In a camera gimbal, this part joins the roll motor to the tilt motor, which holds the camera. Take the centre of the roll motor's turning face as datum: the tilt axis crosses the roll axis square, 41 mm ahead, and the tilt motor, which reaches inward to the camera, has its base 39 mm to starboard. Both motors are 28 mm across with four M2 screws on a 16 mm circle and hollow 5 mm shafts, and the wires run from one shaft to the back of the other. Towards the roll motor, the camera sweeps up to 32 mm from the tilt axis; camera and tilt motor weigh 0.2 kg, and their sideways balance must be trimmed by 2 mm either way.

An arm on one side only is the lightest way to join two motors at right angles. It is an L of constant section, 5 mm thick and 24 mm high. Behind the camera it leaves 36 mm to the tilt axis, so 2 mm screw heads still clear the camera's sweep.

Trim comes from the roll end: the four screw holes and the wire hole there are slots that let the arm slide 2.5 mm each way. The tilt end has round holes. A 6 mm hole lets the wires cross from inside the bend to the outer face, behind the tilt motor.

The bend is the place to crack. It has a 12 mm radius outside and 7 mm inside, and the PETG is printed on edge, so the layers run round it. The load of 2 N at 41 mm gives less than 2 MPa even between the slots.

The model, in OpenSCAD:

```openscad
// Roll arm.

$fn = 96;

GIMBAL_MOTOR_LENGTH = 18;
GIMBAL_MOTOR_BORE = 5;
GIMBAL_MOTOR_PCD = 16;
CAMERA_X = -62;
// the head sits to port, against the weight of its tilt motor; the arm slides to trim it
CAMERA_Y = -11;
BALANCE_SLOT = 5;
CAMERA_W = 54;
CRADLE_T = 5;
ARM_T = 5;
ARM_H = 24;
ROLL_FACE_X = -21;
ARM_CROSSING = -20;
TILT_FACE_Y = CAMERA_W / 2 + CRADLE_T;
ARM_Y = CAMERA_Y + TILT_FACE_Y + GIMBAL_MOTOR_LENGTH;
CLEAR_2 = 2.5;

reach = CAMERA_X - ROLL_FACE_X;
bend = 12;
heel = -(ARM_H + BALANCE_SLOT) / 2;
corner = 5;
eps = 0.01;

function ring_of(radius, count, start = 0) =
    [for (k = [0 : count - 1]) radius * [cos(start + 360 * k / count), sin(start + 360 * k / count)]];

function arc(centre, radius, from, to, steps = 24) =
    [for (k = [0 : steps]) let (a = from + (to - from) * k / steps) centre + radius * [cos(a), sin(a)]];

motor_screws = ring_of(GIMBAL_MOTOR_PCD / 2, 4, 45);

// A hole that runs from the origin along -z.
module hole(d, depth, lead_in = 0) {
    translate([0, 0, -depth - eps])
        cylinder(h = depth + 2 * eps, d = d);
    if (lead_in > 0)
        translate([0, 0, -lead_in])
            cylinder(h = lead_in + eps, r1 = d / 2, r2 = d / 2 + lead_in + eps);
}

module slot(separation, d) {
    hull()
        for (s = [-1, 1])
            translate([s * separation / 2, 0])
                circle(d = d);
}

module shape() {
    centre = [-bend, ARM_Y + ARM_T - bend];
    polygon(concat(
        [[0, heel]],
        arc(centre, bend, 0, 90),
        [[reach - ARM_H / 2, ARM_Y + ARM_T], [reach - ARM_H / 2, ARM_Y]],
        arc(centre, bend - ARM_T, 90, 0),
        [[-ARM_T, heel]]
    ));
}

module corner_cuts() {
    side = corner * sqrt(2);
    for (s = [-1, 1]) {
        translate([-ARM_T / 2, heel, s * ARM_H / 2])
            rotate([45, 0, 0])
                cube([ARM_T + 2 * eps, side, side], center = true);
        translate([reach - ARM_H / 2, ARM_Y + ARM_T / 2, s * ARM_H / 2])
            rotate([0, 45, 0])
                cube([side, ARM_T + 2 * eps, side], center = true);
    }
}

// origin on the roll axis, at the motor's face
module arm() {
    difference() {
        linear_extrude(height = ARM_H, center = true)
            shape();

        corner_cuts();

        // the arm slides on the roll motor, for balance
        rotate([90, 0, 90])
            translate([0, 0, -ARM_T - eps])
                linear_extrude(height = ARM_T + 2 * eps) {
                    slot(BALANCE_SLOT, GIMBAL_MOTOR_BORE + 1);
                    for (p = motor_screws)
                        translate(p)
                            slot(BALANCE_SLOT, CLEAR_2);
                }

        translate([reach, ARM_Y + ARM_T, 0])
            rotate([-90, 0, 0]) {
                for (p = motor_screws)
                    translate(p)
                        hole(CLEAR_2, ARM_T);
                hole(8, ARM_T, 1);
            }

        // the loom crosses from the inside to the outer face
        translate([ARM_CROSSING, ARM_Y + ARM_T, 0])
            rotate([-90, 0, 0])
                hole(6, ARM_T, 1);
    }
}

arm();
```
